This ring carries a gear and its motor at the end of an underwater head. z = 0 is its seam with the head, plus towards the output.
- Head: 75 mm outside; bore 70 mm for 6.5 deep, then 69 to 14 deep. Six countersunk M2.5 screws at z -3.3 reach 2.6 mm inside the 70 mm diameter.
- Bearing housing, seated at z 24: 75 mm outside, spigot 61.98 x 6 mm with a 1.5 mm O-ring, six M2.5 on a 67 mm circle entering by 4.
- Fixed gear ring: 59.98 mm across, seated at z 4.5, eight M3 on a 54 mm circle entering by 4.
- Motor: 45.98 mm pilot, 57 mm flange seated at z 0 from behind, four M3 on a 51.5 mm circle entering by 4.
- Angles, counter-clockwise as seen from the output: both sets of M2.5 from 30 degrees, gear ring M3 from 22.5, motor M3 at 45, 135, 225 and 323.
- The registers for gear ring and bearing spigot must share one axis, with their diameters held to IT6.
- 35 N m peak; 2.1 MPa of sea water outside, dry inside.
- Make 150 a year.

Gear and bearing must share one axis, so their registers are bored in one piece of 316 on the lathe: 62 and 60 mm to H6, and 46 mm to H7 for the motor.

A single web, 4.5 mm thick, takes the gear ring on one face and the motor on the other. All twelve M3 threads go through it, which is harmless because both sides are dry. At 35 N m each gear screw's share is 35 / 0.027 / 8 = 162 N.

The rear spigot is 13 mm long and steps from 69.95 to 68.95 mm, so its 2 mm O-ring passes the pilot bore freely and seals in the narrower one. The radial M2.5 holes are on the wet side of that ring. They are blind, 4.1 mm deep, and leave 1.9 mm to the 58 mm bore in which the motor lies. At the front a lead-in 1.6 mm long guides the bearing housing's O-ring.

The model, in build123d:

```python
"""Tilt gear housing. Here z = 0 is the outer face of the bearing housing, and the seam with the head lies at z = -43: add 43 to get the brief's z."""

from collections import namedtuple
from build123d import *

Pattern = namedtuple("Pattern", "count circle start odd", defaults=[0])  # the last hole stands odd degrees off its place, so that the piece fits one way only
Screw = namedtuple("Screw", "d length")
SLIP = 0.05
EDGE, SEAM, LEAD_IN = 0.3, 0.2, (0.6, 1.6)  # chamfers; the lead-in (across, along) opens wider than the seal that it takes
PITCH = {2: 0.4, 2.5: 0.45, 3: 0.5, 4: 0.7, 5: 0.8}  # ISO 261 coarse
SINK = 0.1  # a countersunk head lies so far under its face
GROOVE = {1.5: (1.15, 2.0), 2: (1.55, 2.7)}  # cord: depth, width, ISO 3601-2
CORD = 2
TUBE_D = 75
FIRST_SEAM = 55
SECOND_SEAM = 79
RIGHT_FACE = 98
CROSS_SCREWS, CROSS_SCREW, CROSS_SCREW_X = Pattern(6, TUBE_D, 30), Screw(2.5, 5), 51.7
RING_SCREWS = Pattern(6, 67, 30)
TILT_RING_SCREW = Screw(2.5, 20)
RING_SINK = 3
STEP = 0.5  # the spigot's step stands so far clear of the step in the head's bore
SPIGOT_D = 62
SPLINE_OD = 60
SPLINE_SCREWS = Pattern(8, 54, 22.5)
SPLINE_SCREW = Screw(3, 10)
WEB_FRONT, WEB_REAR, SPLINE_SEAT_L, ROOM_D = -38.5, -43, 4.5, 58
MOTOR_PILOT_D = 46
MOTOR_SCREWS, MOTOR_SCREW = Pattern(4, 51.5, 45, odd=8), Screw(3, 30)
TILT_RING_REAR, GEAR_RING_REAR = SECOND_SEAM - RIGHT_FACE, FIRST_SEAM - RIGHT_FACE
SOCKET_D = 70
SOCKET_SEAL_D = 69
CROSS_PILOT_L = 6.5
GEAR_SPIGOT_L, GEAR_GROOVE = 13, 10.3
DOWN = (Align.CENTER, Align.CENTER, Align.MAX)
FLIP = Rot(180, 0, 0)


def section(*corners):
    """Half section of a round piece. A corner is (diameter, z), or (diameter, z, chamfer)."""
    points = []
    for before, (d, z, *cut), after in zip(corners[-1:] + corners, corners, corners[1:] + corners[:1]):
        if not cut:
            points.append((d / 2, z))
            continue
        across, along = cut[0] if isinstance(cut[0], tuple) else (cut[0], cut[0])
        for other in (before, after):
            way = Vector((other[0] - d) / 2, other[1] - z).normalized()
            points.append((d / 2 + way.X * across, z + way.Y * along))
    with BuildSketch(Plane.XZ) as sketch:
        with BuildLine():
            Polyline(*points, close=True)
        make_face()
    return sketch.sketch


def band(inner, outer, z0, z1):
    """Half section of a plain ring."""
    return section((inner, z0), (outer, z0), (outer, z1), (inner, z1))


def ring_groove(bore, z, cord):
    """Groove for an O-ring about z, on a spigot that enters that bore."""
    depth, width = GROOVE[cord]
    return band(bore - 2 * depth, bore, z - width / 2, z + width / 2)


def axial(pattern, z, rear=False):
    """Places on a bolt circle; their z points out of the face."""
    places = PolarLocations(pattern.circle / 2, pattern.count, pattern.start).local_locations
    return [Pos(0, 0, z) * at * (FLIP if rear else Location()) for at in [*places[:-1], Rot(0, 0, pattern.odd) * places[-1]]]


def radial(pattern, z, d):
    """Places round a tube of diameter d; their z points outward."""
    return [Pos(0, 0, z) * at * Rot(0, 90, 0) for at in PolarLocations(d / 2, pattern.count, pattern.start).local_locations]


def thread_depths(d, grip):
    """Depth of thread and of drill for a screw that goes in by grip."""
    return round(grip + 1.6 * PITCH[d], 1), round(grip + 3.3 * PITCH[d], 1)


def drilled(d, depth):
    Cylinder(d / 2, depth, align=DOWN, mode=Mode.SUBTRACT)


def tapped(d, grip):
    thread, core = thread_depths(d, grip)
    drilled(d, thread)
    drilled(d - PITCH[d], core)


TILT_RING_BITE = TILT_RING_SCREW.length + TILT_RING_REAR + RING_SINK
CROSS_BITE = CROSS_SCREW.length + SINK - (TUBE_D - SOCKET_D) / 2


def gear_room(front):
    """Corners of the bore that takes a drive, from its mouth to the rear of the web."""
    seat = WEB_FRONT + SPLINE_SEAT_L
    return [(SPIGOT_D, front, LEAD_IN), (SPIGOT_D, seat), (SPLINE_OD, seat, EDGE), (SPLINE_OD, WEB_FRONT), (MOTOR_PILOT_D, WEB_FRONT), (MOTOR_PILOT_D, WEB_REAR, EDGE), (ROOM_D, WEB_REAR)]


def web_holes():
    with Locations(*axial(SPLINE_SCREWS, WEB_FRONT)):
        drilled(SPLINE_SCREW.d, WEB_FRONT - WEB_REAR)
    with Locations(*axial(MOTOR_SCREWS, WEB_FRONT)):
        drilled(MOTOR_SCREW.d, WEB_FRONT - WEB_REAR)


step, end = GEAR_RING_REAR - CROSS_PILOT_L + STEP, GEAR_RING_REAR - GEAR_SPIGOT_L
with BuildPart() as housing:
    revolve(section((TUBE_D, GEAR_RING_REAR, SEAM), (TUBE_D, TILT_RING_REAR, SEAM), *gear_room(TILT_RING_REAR), (ROOM_D, end, EDGE),
                    (SOCKET_SEAL_D - SLIP, end, EDGE), (SOCKET_SEAL_D - SLIP, step), (SOCKET_D - SLIP, step + STEP), (SOCKET_D - SLIP, GEAR_RING_REAR)), Axis.Z)
    revolve(ring_groove(SOCKET_SEAL_D, GEAR_RING_REAR - GEAR_GROOVE, CORD), Axis.Z, mode=Mode.SUBTRACT)
    web_holes()
    with Locations(*axial(RING_SCREWS, TILT_RING_REAR)):
        tapped(TILT_RING_SCREW.d, TILT_RING_BITE)
    with Locations(*radial(CROSS_SCREWS, CROSS_SCREW_X - RIGHT_FACE, SOCKET_D)):
        tapped(CROSS_SCREW.d, CROSS_BITE)

result = housing.part
```
